When an angler changes spools, the drag knob comes off in one piece. This keeper closes its underside, so that the spring-loaded plate inside cannot fall out. Datum: the knob's axis.
- The plate's fluted barrel, 17.6 mm across, slides and turns through the keeper; its 19.2 mm flange must not.
- The knob offers two posts, 4.6 mm across, at 12.1 mm on opposite sides, for 2.2 mm tapping screws.
- Two click springs of 0.8 mm wire lie under it. Each has a hooked tail that needs an anchor 4.2 mm to one side of its post and 11.9 mm from the cross line through the axis, in half-turn symmetry.
- It turns inside the spool's 29.6 mm bore.
- Spring load about 10 N.
- Height is scarce: 1 mm at most.
- Wet; 50,000 a year.

A flat ring with holes is a stamping, and wet use asks for stainless: 304 sheet, 0.5 mm thick, tumbled to take off the burr. The load of 10 N is small and the posts hold the ring on both sides, so half the height allowed is enough.

The middle hole is 18 mm. It leaves the barrel 0.2 mm all round and catches the flange by 0.6 mm. The outside is 28.6 mm, 0.5 mm clear of the spool's bore.

Two 2.3 mm holes take the screws. Two more, of 1.6 mm, anchor the springs' tails. They sit slightly off the tails' nominal places, so that each tail rests against one side of its hole. The narrowest web, outside a screw hole, is 1.05 mm, twice the sheet's thickness, so the punch does not tear it.

The model, in OpenSCAD:

```openscad
// Plate keeper.

$fn = 96;

keeper_d = 28.6;
keeper_hole = 18;
keeper_thick = 0.5;
keeper_screw = [0, 12.1, 2.3];  // x, y, diameter
click_hook = [-3.9, 11.6, 1.6];  // the keeper's hole for the click's hooked tail

module keeper() {
    linear_extrude(keeper_thick)
        difference() {
            circle(d = keeper_d);
            circle(d = keeper_hole);
            for (s = [1, -1], h = [keeper_screw, click_hook])
                translate([s * h[0], s * h[1]])
                    circle(d = h[2]);
        }
}

keeper();
```
